- Joins a levelling foot to an upright steel plate at a charging dock, so that the dock can be set level.
- Datum: the floor directly below the plate's front face; heights go up, distances forward.
- Upright plate: 4 mm thick, from 55 to 125 mm high, with 5.5 mm holes at 64 and 78 mm on the angle's centre line.
- Levelling foot: vertical M12 stud, 39 mm forward. Nuts 18 mm across flats clamp from above and below, with the upper one seated at 98 mm.
- The nuts must be reachable with a spanner.
- Load: 100 N upward from the foot when the dock rocks on an uneven floor.
- Dry workshop floor, occasionally mopped.
- 240 pieces a year.

An upright plate and a vertical stud call for two faces at right angles. One bend in 4 mm S235 steel gives both, without welding. The blank is laser-cut, bent and tumbled, then zinc-plated against the damp floor.

The angle is 36 mm wide. Its upper face lies at 98 mm and has a 13 mm hole for the stud, 39 mm forward. The flange continues 18 mm past the stud's axis, so both nuts seat fully. The other leg hangs down to 55 mm, the plate's lower edge, and has two 5.5 mm holes. Turned this way, the screws sit below the flange and leave the upper nut open to a spanner.

The leg is weakest at its upper screw hole, where 30.5 mm of width remains. There 100 N x 37 mm / 81 mm³ gives 46 MPa, against a yield strength of 235 MPa.

The model, in build123d:

```python
"""Foot angle."""

import math
from build123d import *

STAY_T = 4
STAY_Z = (55, 125)
ANGLE_W = 36
ANGLE_TOP = 98
ANGLE_REACH = 39
ANGLE_ROWS = (64, 78)
CLEAR = {3: 3.4, 4: 4.5, 5: 5.5, 6: 6.6, 8: 9, 12: 13}
DOWN = (0, 0, -1)
RIGHT = (1, 0, 0)
REAR = (0, 1, 0)
FRONT = (0, -1, 0)
CUT = Mode.SUBTRACT
ON = (Align.CENTER, Align.CENTER, Align.MIN)


def facing(point, way, x=None):
    """A place at point whose z axis points along way."""
    return Location(Plane(point, x or (REAR if abs(way[0]) > 0.9 else RIGHT), way))


def drilled(d, depth, way, points):
    with Locations(*[facing(p, way) for p in points]):
        Cylinder(d / 2, depth, align=ON, mode=CUT)


def folded(plane, corners, t, span):
    """Bent sheet: corners trace one face on plane, the metal lies to their left, inside radius t; span runs along the normal."""
    points = [Vector(c) for c in corners]
    ways = [(b - a).normalized() for a, b in zip(points, points[1:])]
    lefts = [Vector(-w.Y, w.X) for w in ways]
    with BuildSketch(plane.offset(span[0])) as section:
        with BuildLine():
            for offset in (0, t):
                here = points[0] + lefts[0] * offset
                for corner, a, b, na, nb in zip(points[1:], ways, ways[1:], lefts, lefts[1:]):
                    turn = math.atan2(a.cross(b).Z, a.dot(b))
                    back = (2 * t if turn > 0 else t) * math.tan(abs(turn) / 2)
                    start, end = corner - a * back + na * offset, corner + b * back + nb * offset
                    Line(here, start)
                    TangentArc(start, end, tangent=a)
                    here = end
                Line(here, points[-1] + lefts[-1] * offset)
            Line(points[0], points[0] + lefts[0] * t)
            Line(points[-1], points[-1] + lefts[-1] * t)
        make_face()
    extrude(section.sketch, span[1] - span[0], dir=plane.z_dir)


with BuildPart() as angle:
    folded(Plane.YZ, [(0, STAY_Z[0]), (0, ANGLE_TOP), (-ANGLE_REACH - ANGLE_W / 2, ANGLE_TOP)], STAY_T, (-ANGLE_W / 2, ANGLE_W / 2))
    drilled(CLEAR[5], STAY_T, FRONT, [(0, 0, z) for z in ANGLE_ROWS])
    drilled(CLEAR[12], STAY_T, DOWN, [(0, -ANGLE_REACH, ANGLE_TOP)])

result = angle.part
```
